This is the side wall of a skid that sits under an underwater vehicle: it joins floor, feet, a foam float and the vehicle above, and the same part serves both sides. From the ground line and the wall's middle, it takes 13 M5 screws into the floor's edge at 27.5 mm height and 69 mm pitch, four M5 into the feet at 10 mm (381 ± 17 mm each way), and at 260 mm twelve M6 for joint plates (136 ± 23 and 383 ± 23 mm) and cross bars (262 ± 17 mm); eight M6 hold the float at 140 mm, at −372, −279, −163, −82, 22, 168, 254 and 355 mm (minus is to the left as one faces the wall from outside). The float lies flat against the wall's inner side, from 35 to 242 mm height and 437 mm each way. The upper vehicle rests on it at 272 mm; each wall bears up to 1 kN, scrapes along wrecks and quays, and 200 are needed yearly.

Spread over eight joint screws, 1 kN is only 125 N each, so stiffness and knocks matter more than strength. I choose 15 mm HDPE sheet. It floats, can't corrode and slides over obstacles. Routing suits 200 a year and needs no tooling beyond a fixture.

Ten windows lighten the plate. They let hardly any water through when the vehicle moves sideways, as the float lies right behind them. They leave a 40 mm rail along the foot for the floor and foot screws, a 25 mm rail along the top for the joint screws, and slanted webs between, which brace the rails and carry the float's screws. Window corners have a 5.5 mm radius or more, for a 10 mm cutter.

All 37 screws are countersunk, and the outer edges have a 1.5 mm chamfer, so that ropes and weed find nothing to catch on. The ends bulge to 466 mm from the middle at about 187 mm height, with rounded corners.

The part in CadQuery (millimetres):

```python
"""Skid side, drawn lying on its inner face: x runs along the wall from its middle, y up from the ground line, z outward."""

import cadquery as cq

CLEAR = {2.5: 2.9, 3: 3.4, 4: 4.5, 5: 5.5, 6: 6.6, 8: 9, 10: 11}  # ISO 273 medium
SUNK_HEAD = 2.24  # ISO 10642 head over thread diameter
PLATE = 15
EDGE_BREAK, WINDOW_R = 1.5, 5.5
SEAM_Z = 272
FLOOR_Z = 20
SEAM_END = 428
SKID_KNEE, LETTER_TOP, LETTER_FOOT = (467, 190), 247, 40
FLOOR_SCREWS = [69 * k for k in range(-6, 7)]
JOINT_Y = (-383, -136, 136, 383)
JOINT_SPAN = 46
JOINT_RISE = 12
BAR_Y = (-262, 262)
BAR_SPAN = 34
FOOT_Y = (-381, 381)
FOOT_SPAN = 34
WEB_SCREWS, WEB_SCREW_Z = (-372, -279, -163, -82, 22, 168, 254, 355), 140  # from the wall's middle, minus to the left as one faces its outer side


def outline(*corners, radius=0):
    """A closed outline. A corner's third number rounds it."""
    points = [cq.Vector(*c[:2]) for c in corners]
    face = cq.Face.makeFromWires(cq.Wire.makePolygon(points, close=True))
    for corner, point in zip(corners, points):
        size = corner[2] if len(corner) > 2 else radius
        vertex = min(face.Vertices(), key=lambda v: (v.Center() - point).Length)
        if size > 0:
            face = face.fillet2D(size, [vertex])
    return face.outerWire()


def both_sides(corners):
    """A half outline on the +x side, and its mirror image running back."""
    return [*corners, *[(-c[0], *c[1:]) for c in reversed(corners)]]


def joint_screws(z):
    return [(y + way * JOINT_SPAN / 2, z) for y in JOINT_Y for way in (-1, 1)]


FLOOR_ROW = [(y, FLOOR_Z + PLATE / 2) for y in FLOOR_SCREWS]
FOOT_ROW = [(y + way * FOOT_SPAN / 2, FLOOR_Z / 2) for y in FOOT_Y for way in (-1, 1)]
BAR_ROW = [(y + way * BAR_SPAN / 2, SEAM_Z - JOINT_RISE) for y in BAR_Y for way in (-1, 1)]
WEB_ROW = [(x, WEB_SCREW_Z) for x in WEB_SCREWS]

top, foot = LETTER_TOP, LETTER_FOOT
truss = [[(-441, 188, 12), (-408, foot), (-364, foot), (-408, 256)], [(-381, top), (-220, top), (-343, 58)], [(-334, foot), (-156, foot), (-192, 254)],
         [(-171, top), (-37, top), (-139, 53)], [(-125, foot), (-14, foot), (39, top), (-9, top)],
         [(6, 55), (87, 55), (82, foot), (103, foot), (210, top), (66, top)], [(162, 106), (250, 106), (224, 220)], [(127, foot), (258, foot), (253, 80), (149, 80)],
         [(280, foot), (311, foot), (378, top), (250, top)], [(333, foot), (414, foot), (442, 188, 12), (416, top), (402, top)]]
rim = outline(*both_sides([(SEAM_END + 2, 0, 12), (*SKID_KNEE, 25), (SEAM_END, SEAM_Z, 8)]))
windows = [outline(*corners, radius=WINDOW_R) for corners in truss]

plate = (
    cq.Workplane("XY")
    .newObject([rim, *windows])
    .toPending()
    .extrude(PLATE)
    .faces(">Z")
    .edges()
    .chamfer(EDGE_BREAK)
)
result = (
    plate.copyWorkplane(cq.Workplane("XY", origin=(0, 0, PLATE)))
    .pushPoints(FLOOR_ROW + FOOT_ROW)
    .cskHole(CLEAR[5], SUNK_HEAD * 5, 90)
    .pushPoints(joint_screws(SEAM_Z - JOINT_RISE) + BAR_ROW + WEB_ROW)
    .cskHole(CLEAR[6], SUNK_HEAD * 6, 90)
)
```
